The upright joint of a robot arm is hollow. A tube through it must keep 13 cables and an air hose away from the gear grease around them. Levels are measured down from the tube's seat on top of the turret.

- Seat: a flat face with four M6 tapped holes on a 116 mm circle; there is room for 152 mm across.
- Upper bore: 100 mm, from 0 to 36 mm down.
- Lower bore: 100 mm, from 219 to 237 mm down. It turns together with the upper one.
- Grease fills the space between the bores and must not pass either of them.
- A sleeve of 110 mm bore turns round the tube from 70 to 217 mm down, at up to 700 rpm.
- The cables form a bundle 70 mm across. A rubber grip at the top and an edge bush at the bottom are made to suit the tube.
- The tube goes in from above.

Both bores turn together, so the tube stands still in them and two O-rings are enough to hold the grease. Each ring has a 3 mm cord in a groove 3.9 mm wide, which leaves 2.4 mm to the bore and squeezes the cord by 20 %. The grooves end 16 and 230 mm down, inside the two bores.

Apart from the grooves, the outside is 99.94 mm all the way up to the flange. The tube therefore slides in from above through the upper bore, and the turning sleeve clears it by 5 mm all round. A bore of 85 mm leaves room round the 70 mm bundle and still 5.1 mm of wall under the grooves.

The tube carries nothing but the cables' pull, so aluminium will do. It is turned from thick-walled tube, together with its flange, 132 mm across and 8 mm thick, which takes the four screws. The lower end stands 5 mm out of the lower bore, where the edge bush goes on.

CAD program (build123d, mm):

```python
"""Cable tube. z points up from the floor under the robot; the tube's seat lies at z = 432, so a level in the brief is 432 - z."""

import math
from collections import namedtuple
from build123d import *

THREADS = {3: (0.5, 2.5, 3.4, 5.5, 2.5), 4: (0.7, 3.3, 4.5, 7, 3), 5: (0.8, 4.2, 5.5, 8.5, 4), 6: (1, 5, 6.6, 10, 5), 8: (1.25, 6.8, 9, 13, 6),
           10: (1.5, 8.5, 11, 16, 8), 12: (1.75, 10.2, 13.5, 18, 10), 16: (2, 14, 17.5, 24, 14), 20: (2.5, 17.5, 22, 30, 17)}
Holes = namedtuple("Holes", "places way d depth thread sink pitch", defaults=(0, None, None))
Round = namedtuple("Round", "start outer inner edge plain", defaults=((), 0.5, 0))
SQUEEZED, GROOVE_WIDTH = 0.8, 1.3  # as shares of the cord's thickness


def spot(axis, u, v, h):
    """The point at h along the axis; u and v are the other two coordinates, in the order x, y, z."""
    return {"x": (h, u, v), "y": (u, h, v), "z": (u, v, h)}[axis]


def polar(r, angle, centre=(0, 0)):
    return centre[0] + r * math.cos(math.radians(angle)), centre[1] + r * math.sin(math.radians(angle))


def circle_of(d, count, first=0, centre=(0, 0), skip=()):
    return [polar(d / 2, first + 360 * k / count, centre) for k in range(count) if k not in skip]


def drilled(way, h, points, d, depth, sink=None):
    return Holes([spot(way[1], *p, h) for p in points], way, d, depth, 0, sink)


def cleared(way, h, points, screw, depth, sink=None):
    return drilled(way, h, points, THREADS[screw][2], depth, sink)


PLAY = 0.06
J1_CARRIER_BOTTOM = 195
TUBE_D, TUBE_BOLTS = 100, circle_of(116, 4, 45)
TUBE_SEAT_Z = 432


def way_of(way):
    return Vector(spot(way[1], 0, 0, 1 if way[0] == "+" else -1) if isinstance(way, str) else way)


def outline(corners, place=lambda u, v: (u, v, 0)):
    """A closed wire through corners (u, v[, radius])."""
    ends, edges = [], []
    for before, here, after in zip([corners[-1], *corners[:-1]], corners, [*corners[1:], corners[0]]):
        p, r = Vector(place(*here[:2])), here[2] if len(here) > 2 else 0
        a, b = ((Vector(place(*q[:2])) - p).normalized() for q in (before, after))
        half = math.radians(a.get_angle(b)) / 2
        ends.append((p + a * (r / math.tan(half)), p + (a + b).normalized() * (r / math.sin(half) - r), p + b * (r / math.tan(half))) if r else (p, None, p))
    for (start, middle, end), after in zip(ends, [*ends[1:], ends[0]]):
        edges += [Edge.make_three_point_arc(start, middle, end)] if middle else []
        edges += [Edge.make_line(end, after[0])] if (end - after[0]).length > 1e-6 else []
    return Wire(edges)


def face_of(corners):
    face = Face(outline(corners))
    return face if face.normal_at().Z > 0 else -face


def revolved(axis, centre, corners):
    """A body of revolution from corners (radius, level[, fillet])."""
    seam = lambda r, h: spot(axis, *polar(r, 183, centre), h)
    return Solid.revolve(Face(outline(corners, seam)), 360, Axis(spot(axis, *centre, 0), spot(axis, 0, 0, 1)))


def core_drill(holes):
    return round(holes.d - holes.pitch, 1) if holes.pitch else THREADS[holes.d][1] if holes.thread else holes.d


def hole_set(*groups):
    """The solids that groups of holes take away; threads stand at their major diameter."""
    solids = []
    for holes in groups:
        core = core_drill(holes) / 2
        wall = [(holes.d / 2, -0.5), (holes.d / 2, holes.thread), (core, holes.thread)] if holes.thread else [(core, -0.5)]
        if holes.sink:
            wall = [(holes.sink[0] / 2, -4), (holes.sink[0] / 2, holes.sink[1]), (core, holes.sink[1])]
        tool = revolved("z", (0, 0), [(0, wall[0][1]), *wall, (core, holes.depth), (0, holes.depth + core * math.tan(math.radians(31)))])
        solids += [tool.moved(Plane(p, z_dir=way_of(holes.way)).location) for p in holes.places]
    return solids


def step_line(start, steps):
    """Corners (radius, z) along one side of a turned shape."""
    points = []
    for d, end, *end_d in steps:
        points += [(d / 2, start), ((end_d or [d])[0] / 2, end)]
        start = end
    return [p for k, p in enumerate(points) if not k or p != points[k - 1]]


def round_section(shape):
    """Half the section of a turned shape, with its outside edges chamfered; the edges of narrow grooves stay sharp."""
    points = step_line(shape.start, shape.outer) + step_line(shape.start, shape.inner or [(0, shape.outer[-1][1])])[::-1]
    corners, count = [], len(points)
    for k, here in enumerate(points):
        far, before, after, beyond = (points[(k + n) % count] for n in (-2, -1, 1, 2))
        a, b = Vector(before) - Vector(here), Vector(after) - Vector(here)
        groove = min(math.dist(far, before) if abs(a.Y) < 1e-6 and a.length < 2.5 else 9, math.dist(after, beyond) if abs(b.Y) < 1e-6 and b.length < 2.5 else 9) < 4
        if 2 * here[0] not in (0, shape.plain) and a.cross(b).Z < 0 and abs(a.dot(b)) < 1e-6 and min(a.length, b.length) >= 2 * shape.edge > 0 and not groove:
            corners += [tuple(Vector(here) + d.normalized() * shape.edge)[:2] for d in (a, b)]
        else:
            corners.append(here)
    return corners


def revolve_round(shape):
    """Revolves a turned shape in the part that is being built."""
    revolve(Plane.XZ * face_of(round_section(shape)), Axis.Z)


def cut_holes(*groups):
    add(hole_set(*groups), mode=Mode.SUBTRACT)


TUBE_RINGS, TUBE_CORD = (202, 416), 3  # two O-rings keep the grease out of the tube's seats


def grooved(d, play, cord, *levels):
    """The steps of a round seat up to the end of its last O-ring groove."""
    return [step for z in levels for step in ((d - play, z), (d - 2 * SQUEEZED * cord, z + GROOVE_WIDTH * cord))]


CABLE_TUBE = Round(J1_CARRIER_BOTTOM - 5, [*grooved(TUBE_D, PLAY, TUBE_CORD, *TUBE_RINGS), (TUBE_D - PLAY, TUBE_SEAT_Z), (132, TUBE_SEAT_Z + 8)], [(85, TUBE_SEAT_Z + 8)], 1)
CABLE_TUBE_HOLES = cleared("-z", TUBE_SEAT_Z + 8, TUBE_BOLTS, 6, 9)

with BuildPart() as tube:
    revolve_round(CABLE_TUBE)
    cut_holes(CABLE_TUBE_HOLES)

result = tube.part
```
